The T-handle that clamps a microphone stand's boom has a hardened 5 mm bar sliding through a 5.5 mm cross hole in a 13 mm barrel, and each end of the bar needs a grip that also keeps it from sliding out. The bar's knurled ends enter the grip by 5.5 mm and are held there for good, the fingers push with up to 50 N, and the bar's axis runs 18 mm in front of the cradle. The handle is used at every set-up with damp hands; 100,000 grips are needed a year.

A 10 mm ball is comfortable under a finger and stays 13 mm clear of the cradle. Where the bar enters, the sphere is cut to a flat 6.5 mm across. That is wider than the 5.5 mm cross hole, so the ball lands on the barrel and the bar can't escape.

The hole is 4.95 mm for a 5 mm bar, a press fit that the knurl tightens further. It is 6 mm deep at full diameter, so the bar seats its 5.5 mm without touching the drill's cone. Only 0.8 mm of wall is left round the mouth, which is one reason for steel over a moulded ball.

Free-cutting steel bar suits a small turned part in this number: one lathe faces, drills, forms the sphere and parts it off. The outer end keeps a small flat. Black chrome protects it from sweat.

The part in CadQuery (millimetres):

```python
"""Handle ball."""

from math import radians, tan
import cadquery as cq

BALL_D = 10
BALL_HOLE = 4.95
BALL_DRILL = 6
BALL_FACE = 3.8
BALL_FLAT = 4.8


def slope(angle):
    return tan(radians(angle))


def drilled(d, depth):
    """A blind hole along +Z, with the drill's point."""
    return (
        cq.Workplane("XZ")
        .polyline([(0, 0), (d / 2, 0), (d / 2, depth), (0, depth + d / 2 / slope(59))])
        .close()
        .revolve(360, (0, 0, 0), (0, 1, 0))
    )


ball = (
    cq.Workplane("XY", origin=(0, 0, BALL_FACE))
    .sphere(BALL_D / 2)
    .intersect(cq.Workplane("XY").circle(BALL_D).extrude(BALL_FACE + BALL_FLAT))
    .cut(drilled(BALL_HOLE, BALL_DRILL))
)

result = ball
```
